The fixed shins of a toy robot also hide its gearbox, and 100,000 are needed a year for indoor play. Measured from the ground under the rear axle (x rearward, z up), the piece stands on a deck at z 22.5, with screw points at (−70, ±26.5) and a 2.4 mm locating peg at x −110; it covers a gearbox from x −97.3 to −33.4, 28 mm wide (39.4 over its screw ears and a bearing) and up to z 70.4, whose motor leads leave at the rear. It must clear a 4 mm hexagon shaft turning crosswise at (−60, 44), leg parts swinging above z 32 (at y ±22.5 within 4 mm of that shaft's axis, ±24.2 within 10 mm and ±26.3 elsewhere), folded thighs that reach back to x −100.3 on either side of a 16.6 mm gap, and roof ribs at z 79.2. Behind the piece, the opening in the body's upper deck at z 61 must be closed between the two arms of the roof's hinge, which swing at y ±19.8 to ±24.1 behind x −27.6, but for room for the lamps' ribbon cable, which runs up beside the left arm at y −17 to −19.4. Two trim pieces plug in at y ±17.6 with 2.4 mm pegs at z 45 and 60.

It's a visible cover squeezed between a gearbox and moving legs, so it is a thin ABS shell, injection moulded with 1.5 mm walls and open below. Slides form the front, the cheeks and the underside of the rear shelf. Left solid, the crest would thicken the wall to 4 mm and the trough's wedge to 4.5 mm, which would leave sink marks on a visible face, so both are cored from below to about 1.5 mm. All other trim adds at most 0.7 mm to the wall, 2.2 mm in all: the raised cheek plates' faces lie at y ±22.5, where ±23.9 would make 3.4 mm, and the trough's arched block is as low, where 2.2 mm proud would make 3.7 mm.

Two raised shins flank a sunken trough, which gives the front its depth without leaving the room ahead of the gearbox. The top stops at z 78.8, 0.4 mm under the roof's ribs. The shaft passes through 5.6 mm holes; its corners measure 4.6 mm, so it turns clear by 0.5 mm.

The front peg lies between the folded thighs. A ledge about 1.5 mm thick reaches it through the gap between them and is at most 15.6 mm wide. It locates the front, and two 1.4 mm ears take the screws. The rear is open for the motor's leads, and a shelf above closes the upper deck behind the block.

CAD program (build123d, mm):

```python
"""Shin block."""

import cmath
import math
from functools import cache
from build123d import *

WALL = 1.5
DRAFT = 0.7
CLEAR = 2.6
EAR = 1.4
PEG = 2.4
PEG_SEAT = 2.5
LEG_PIVOT = (-60, 44)
DECK = 22.5
BELT = 61
SHIN_Y = 22.5
SHIN = [(-99.8, 15), (-99.5, 34), (-82, 65.5), (-80.2, 75.6), (-76.2, 78.8), (-57, 78.8, 5), (-51, 71), (-44, 67.5), (-32.5, 64, 2), (-31.8, 15)]
TROUGH = [(-99.3, 15), (-99.1, 30.5), (-96.8, 35.5), (-96.2, 40), (-91.8, 45.8), (-90, 49.3), (-84, 51.3), (-82.6, 62.3), (-78.3, 70.3), (-75, 74.5), (-67, 75), (-64, 81)]  # its floor, between the shins
TROUGH_Y, FLANK_Y, KNEE_VENTS = 10.2, 25.9, (13.2, 16.3, 19.4)
SHIN_SCREW = (-70, 26.5)
SHIN_POST = (-110, 0)
GUARD_Y, GUARD_PEGS = 17.6, (45, 60)
HEX = 4


def spot(axis, p, level):
    return Vector({"x": (level, p.real, p.imag), "y": (p.real, level, p.imag), "z": (p.real, p.imag, level)}[axis])


def loop(axis, outline, level, inset=0.0):
    """An outline as a wire across the axis, drawn in by inset."""
    points = [complex(*p[:2]) for p in outline]
    sense = math.copysign(1, sum((a.conjugate() * b).imag for a, b in zip(points, points[1:] + points[:1])))
    corners = []
    for k, p in enumerate(points):
        u, v = (d / abs(d) for d in (p - points[k - 1], points[(k + 1) % len(points)] - p))
        bend = cmath.phase(v / u)
        p += inset * sense * 1j * (u + v) / (1 + math.cos(bend))
        if len(outline[k]) > 2:
            r = max(outline[k][2] - inset * sense * math.copysign(1, bend), 0.2)
            reach = r * math.tan(abs(bend) / 2)
            corners.append([p - u * reach, p + (v - u) / abs(v - u) * (r / math.cos(bend / 2) - r), p + v * reach])
        else:
            corners.append([p])
    edges = []
    for here, following in zip(corners, corners[1:] + corners[:1]):
        if len(here) == 3:
            edges.append(Edge.make_three_point_arc(*(spot(axis, p, level) for p in here)))
        edges.append(Edge.make_line(spot(axis, here[-1], level), spot(axis, following[0], level)))
    return Wire(edges)


def lofted(axis, *sections, ruled=True):
    """A solid through sections (level, outline) or (level, outline, inset)."""
    return Solid.make_loft([loop(axis, outline, level, *inset) for level, outline, *inset in sections], ruled)


def lean(length, angle=DRAFT):
    return abs(length) * math.tan(math.radians(angle))


def prism(axis, outline, a, b, draft=0.0, inset=0.0, bevel=0.0):
    """An outline drawn from a to b along the axis; draft (degrees) or bevel (mm) narrows it toward b."""
    if not draft and not bevel:
        return Solid.extrude(Face(loop(axis, outline, a, inset)), spot(axis, 0j, b - a))
    return lofted(axis, (a, outline, inset), (b, outline, inset + bevel + lean(b - a, draft)))


def turned(axis, at, profile):
    """A profile of (radius, level) revolved about the axis through at."""
    centre = complex(*at[:2])
    section = Face(Wire.make_polygon([spot(axis, centre + r, level) for r, level in profile]))
    return Solid.revolve(section, 360, Axis(spot(axis, centre, 0), spot(axis, 0j, 1)))


def rod(axis, at, d, a, b, draft=0.0, bevel=0.0):
    """A cylinder of diameter d at a; draft or bevel narrows it toward b."""
    return turned(axis, at, [(0, a), (d / 2, a), (d / 2 - bevel - lean(b - a, draft), b), (0, b)])


def rect(u0, u1, v0, v1, r=0):
    return [(u, v, r) if r else (u, v) for u, v in ((u0, v0), (u1, v0), (u1, v1), (u0, v1))]


def slab(x0, x1, y0, y1, z0, z1):
    return prism("z", rect(x0, x1, y0, y1), z0, z1)


def plan(half):
    """A whole outline in (x, y) from its right half."""
    return half + [(p[0], -p[1], *p[2:]) for p in half[::-1] if p[1]]


def front(half):
    """A whole outline in (y, z) from its right half."""
    return half + [(-p[0], *p[1:]) for p in half[::-1] if p[0]]


def solids(shapes):
    return [s for shape in shapes for s in (solids(shape) if isinstance(shape, list) else shape.solids())]


def common(a, b):
    return Compound(solids([a.intersect(b)]))


def both(*shapes):
    """The features and their mirror images on the left side."""
    return [s for shape in solids(shapes) for s in (shape, shape.mirror(Plane.XZ))]


def join(*shapes):
    add(solids(shapes))


def cut(*shapes):
    add(solids(shapes), mode=Mode.SUBTRACT)


def raised(skin, height, *shapes):
    """What stands proud of a skin (a function of its inset) inside the shapes."""
    return [common(shape, skin(-height)) for shape in solids(shapes)]


def sunk(skin, depth, *shapes):
    """What a recess of that depth takes from a skin inside the shapes."""
    return [shape.cut(skin(depth)) for shape in solids(shapes)]


@cache
def shin(inset=0.0):
    """The skin of the block: two raised shins with chamfered flanks, and a sunken trough between them."""
    section = prism("x", front([(SHIN_Y + 0.1, 10), (SHIN_Y - 0.7, 78.9, 3)]), -110, -25, inset=inset)
    reach = [(-120, 0), (-120, 67.5), (-79, 67.5), (-71.4, 60), (-70.6, 0)]
    flanks = common(lofted("y", *((y, reach, inset + d) for y, d in ((-27, 4), (-21, 0), (21, 0), (27, 4)))), prism("x", front([(FLANK_Y + 0.1, 10), (FLANK_Y - 0.65, 70)]), -110, -60, inset=inset))
    edge = FLANK_Y - 2 - inset / 2
    profile = lofted("y", *((y, SHIN, inset + d) for y, d in ((-edge - 2.4, 2.7), (-edge, 0), (edge, 0), (edge + 2.4, 2.7))))
    between = lofted("z", *((z, plan([(-115, TROUGH_Y + more + 0.5), (-45, TROUGH_Y + more - 0.5)]), -inset) for z, more in ((8, -0.5), (90, 0.6))))
    return common(profile, section.fuse(flanks)).cut(common(trough(inset), between))


def trough(depth=0.0):
    """All that lies before the trough's floor, moved that deep into the block."""
    return prism("y", [(-110, 10), (TROUGH[0][0], 10), *TROUGH[1:], (-64, 88), (-110, 88)], -15, 15, inset=-depth)


def shin_opening():
    """The way out for the motor's leads."""
    return prism("z", rect(-36, -25, -20.9, 20.9), 15, 52, DRAFT)


with BuildPart() as block:
    join(shin(), both(prism("y", [(-83, 50), (-78, 68, 9), (-68, 76.5, 11), (-50, 66.5, 12), (-32.7, 65.5), (-32.5, 54), (-52, 50)], 21, 22.5, bevel=0.8)))
    # the shelf that closes the upper deck behind it, between the arms of the roof's hinge
    join(common(prism("z", plan([(-33.5, 23.6), (-28, 23.6), (-28, 16.5), (-17.5, 16.5)]), BELT - 1, BELT + 1), prism("y", [(-34, BELT - 0.5), (-17, BELT - 0.3), (-17, 70), (-34, 70)], -30, 30)))
    # in the trough: a tall plate with its wedge, an arched block, four plates, a bar and studs; a crest and ribs on top
    plates = [rect(-5.5, 5.5, 52, 66), rect(-8, 8, 31, 34), *[rect(y - 2, y + 2, 37, 44) for y in (-6.9, -2.3, 2.3, 6.9)], front([(1.8, 46.2), (2.4, 44.6), (4.8, 44.6), (4.8, 49)])]
    join([prism("x", outline, -73, -104).cut(trough(-0.7)) for outline in plates])  # solid, so no prouder, or the face sinks
    join(lofted("z", (49.4, rect(-87.4, -82.8, -3.4, 3.4)), (60, rect(-85.4, -82.2, -2.2, 2.2))))
    join(raised(shin, 0.6, [slab(-54, -45, y - 1.5, y + 1.5, 62, 78) for y in (-12.5, -6, 0, 6, 12.5)], [slab(x, x + 2, -14, 14, 60, 72) for x in (-42, -38)]))
    join(prism("z", rect(-75.6, -64, -4.8, 4.8, 1), 73.4, 77.2, 12), [prism("x", rect(y - 1, y + 1, z - 1, z + 1), -98.8, -99.8, bevel=0.6) for y in (-7, -3.5, 0, 3.5, 7) for z in (25.8, 28.8)])
    cut(sunk(shin, 0.55, both([slab(-85, -60, y - 0.55, y + 0.55, 67, 80) for y in KNEE_VENTS])))
    cut(shin(WALL), slab(-110, -25, -30, 30, 0, DECK), shin_opening())
    # cores in the wedge and the crest, drawn downward, that leave about a wall's thickness
    cut(lofted("z", (47, rect(-86.3, -80, -2.2, 2.2)), (58.5, rect(-84.2, -80, -0.9, 0.9))), prism("z", rect(-74.2, -62, -3.6, 3.6), 72, 75.7, 12))
    # the ledge that reaches out to its post, and screw ears
    ledge = prism("z", plan([(SHIN_POST[0] - 3, 3, 2.8), (-106.5, 3.3), (-104.5, 7.6), (-98.6, 7.8)]), DECK, DECK + 3)
    join(common(ledge, prism("y", [(-115, DECK), (-115, DECK + WALL), (-95, DECK + WALL + 0.3), (-95, DECK)], -10, 10)), both(prism("z", [(-73, 21.5), (-73, 29.3, 2.5), (-67, 29.3, 2.5), (-67, 21.5)], DECK, DECK + EAR)))
    cut(rod("z", SHIN_POST, PEG + 0.2, 22, 25), both(rod("z", SHIN_SCREW, CLEAR, 22, 25), [rod("x", (GUARD_Y, z), PEG_SEAT, -100, -78) for z in GUARD_PEGS]))
    cut(rod("y", LEG_PIVOT, HEX + 1.6, -30, 30))

result = block.part
```
